- Core of a free-running front wheel on a robotic mower; a soft tyre, 106 outside and 40 wide, is bonded round it.
- Datum: centre of the tyre on the axle; z along the axle toward the arm that holds it, mm.
- Axle: 10 mm rod from one side only. The arm stands at z 35 and beyond. A washer and a cross pin hold the wheel at each side and need about 4 mm along the axle.
- Runs on two sealed ball bearings, 10 x 22 x 6.
- Load: up to 75 N at the tyre's middle, plus side knocks when it swivels; about 75 rpm.
- Wet grass, mud, hose.
- 16,000 a year.

Wet grass would pack into an open wheel, so the outer side is a closed 3 mm disc and only the side toward the arm is open. That also lets a plain two-part mould form it in PP, which takes up no water.

The rim is 92 mm across, which leaves 7 mm of tyre. Six ribs, 2.2 mm thick, tie it to the hub. The hub runs from z −20 to 14. On the arm's side it stops 6 mm inside the rim, and the washer and pin hide there.

A bearing is pressed into each end, in a seat 0.1 mm under size with a shoulder behind it. Their centres are 28 mm apart. The 75 N load splits into about 46 N and 29 N, and the wide base resists tilting when the wheel is pushed sideways.

The model, in FreeCAD:

```python
"""Caster wheel."""

import math
import FreeCAD as App
import Part
from FreeCAD import Vector

PIN_DRAFT = 0.6
GRIP_FIT = 0.1  # interference of a pressed seat in a moulding
CASTER_W = 40
CASTER_RIM_R = 46
BEARING = (22, 6)
BEARING_SHOULDER = 20
CASTER_HUB = (-20, 14)


def slope(degrees):
    return math.tan(math.radians(degrees))


def turned(profile):
    """A profile (r, z) revolved about z."""
    points = [Vector(r, 0, z) for r, z in profile]
    face = Part.Face(Part.makePolygon(points + points[:1]))
    return face.revolve(Vector(0, 0, 0), Vector(0, 0, 1), 360)


def rib(a, b, z0, z1, thickness, draft=PIN_DRAFT):
    """A rib from a to b along x, rooted at z0."""
    sections = []
    for z, inset in ((z0, 0), (z1, abs(z1 - z0) * slope(draft))):
        x0, x1, y = a + inset, b - inset, thickness / 2 - inset
        sections.append(Part.makePolygon([Vector(x0, -y, z), Vector(x1, -y, z), Vector(x1, y, z), Vector(x0, y, z), Vector(x0, -y, z)]))
    return Part.makeLoft(sections, True, True)


UP, DOWN = Vector(0, 0, 1), Vector(0, 0, -1)


def round_about(shape, count, start=0.0):
    return [shape.rotated(Vector(0, 0, 0), Vector(0, 0, 1), start + k * 360 / count) for k in range(count)]


def bearing_bore(mouth, way, depth):
    """A bearing's seat with its lead-in and shoulder, and the bore behind it."""
    (outside, width), r = BEARING, BEARING_SHOULDER / 2
    seat = (outside - GRIP_FIT) / 2
    bore = turned([(0, -0.5), (seat + 1, -0.5), (seat + 0.1, 0.4), (seat, width / 2 - 0.5), (seat, width), (r, width), (r - (depth - width) * slope(PIN_DRAFT), depth), (0, depth)])
    return bore.transformed(App.Placement(mouth, App.Rotation(UP, way)).toMatrix())


def make_caster_wheel():
    """Open toward the arm, at +z."""
    half, (z0, z1), bore, r = CASTER_W / 2, CASTER_HUB, BEARING[0] / 2, CASTER_RIM_R
    wheel = turned([(0, z0), (r - 0.4, z0), (r, half), (r - 2.4, half), (r - 3.3, z0 + 3), (bore + 2.9, z0 + 3), (bore + 2.5, z1), (0, z1)])
    wheel = wheel.multiFuse(round_about(rib(bore + 2, r - 2, z0 + 2, z1 - 2, 2.2), 6)).removeSplitter()
    for z, way in ((z0, UP), (z1, DOWN)):
        wheel = wheel.cut(bearing_bore(Vector(0, 0, z), way, (z1 - z0) / 2))
    return wheel.removeSplitter()


result = make_caster_wheel()
Part.show(result)
```
